At the rear of a sliding cargo tray the deck reaches 130 mm beyond the steel runner that carries it, out to a side wall. This bracket supports the wall's foot and the deck's edge on the way. Sizes in mm are from the runner's outer face and the underside of the foot.
- The runner's face is upright and reaches 62 down. Its top corner is rounded to 14.5 and ends 2 above the foot's underside. The bracket is welded to it.
- The foot is 2 thick and lies from 89 to 134 out. An M6 screw comes down through deck and foot at 106, into a flange nut that is tightened from below.
- The welded frame may be 2 out of place either way.
- Load: 420 N down at the screw, from the deck and a pull bar on the wall.
- The bed floor is 81 below. Road spray reaches the part.
- 4,000 a year.

The load is small but hangs 106 mm out, so depth at the root matters most. A folded inverted channel in 3 mm mild steel, 36 mm wide with 32 mm legs, sees 420 × 106 = 44.5 N·m there, or about 31 MPa. From half way the legs taper to 16 mm, as the moment falls.

The legs stop 12 mm short of the screw, so a socket fits round the nut. Only a 22.5 mm wide tongue goes on to the screw, and it sees about 150 MPa at the legs' ends, against 235. At the other end the tongue runs 3.5 mm over the runner's rounded corner, which gives the top a weld as well as the legs.

The hole is 10 mm for an M6 screw and takes up 2 mm of frame error each way; the nut's flange covers it. The piece is laser cut, bent, and powder coated with the tray frame.

The model, in CadQuery:

```python
"""Long outrigger."""

import math

import cadquery as cq

WALL_T = 2
FRAME_T = 3
RAIL_T = 5
RAIL_R = 9.5  # as tight as this gauge of S355 bends
M6_FLOAT = 10  # holes under the deck, over flange nuts: they take up 2 mm of the welded frame's error each way
RUNNER_X = 466
OUTRIGGER_W, OUTRIGGER_HS, OUTRIGGER_TIP = 36, (24, 32), 16
WIDE_SCREW_X = 572


def rounded_block(length, width, z0, z1, radius):
    """A block along x from the origin, with its two long top edges rounded."""
    return (
        cq.Workplane("XY", origin=(0, 0, z0))
        .box(length, width, z1 - z0, centered=(False, True, False))
        .edges("|X and >Z")
        .fillet(radius)
    )


screw_x = WIDE_SCREW_X
height = OUTRIGGER_HS[1]

half, reach, bend = OUTRIGGER_W / 2, screw_x - RUNNER_X, RAIL_R + RAIL_T
legs, tongue = reach - 12, OUTRIGGER_W - 4.5 * FRAME_T
root = math.sqrt(bend ** 2 - (bend - WALL_T - FRAME_T) ** 2) - bend

channel = rounded_block(legs, OUTRIGGER_W, -height, 0, 2 * FRAME_T).cut(
    rounded_block(legs, OUTRIGGER_W - 2 * FRAME_T, -height, -FRAME_T, FRAME_T)
)
taper = (
    cq.Workplane("XZ")
    .polyline([(legs / 2, -height), (legs, -height), (legs, -OUTRIGGER_TIP)])
    .close()
    .extrude(half, both=True)
)
tab = (
    cq.Workplane("XY")
    .moveTo(root, -tongue / 2)
    .lineTo(reach, -tongue / 2)
    .threePointArc((reach + tongue / 2, 0), (reach, tongue / 2))
    .lineTo(root, tongue / 2)
    .close()
    .extrude(-FRAME_T)
)

result = (
    channel.cut(taper)
    .union(tab)
    .faces(">Z")
    .workplane(origin=(reach, 0, 0))
    .hole(M6_FLOAT)
)
```
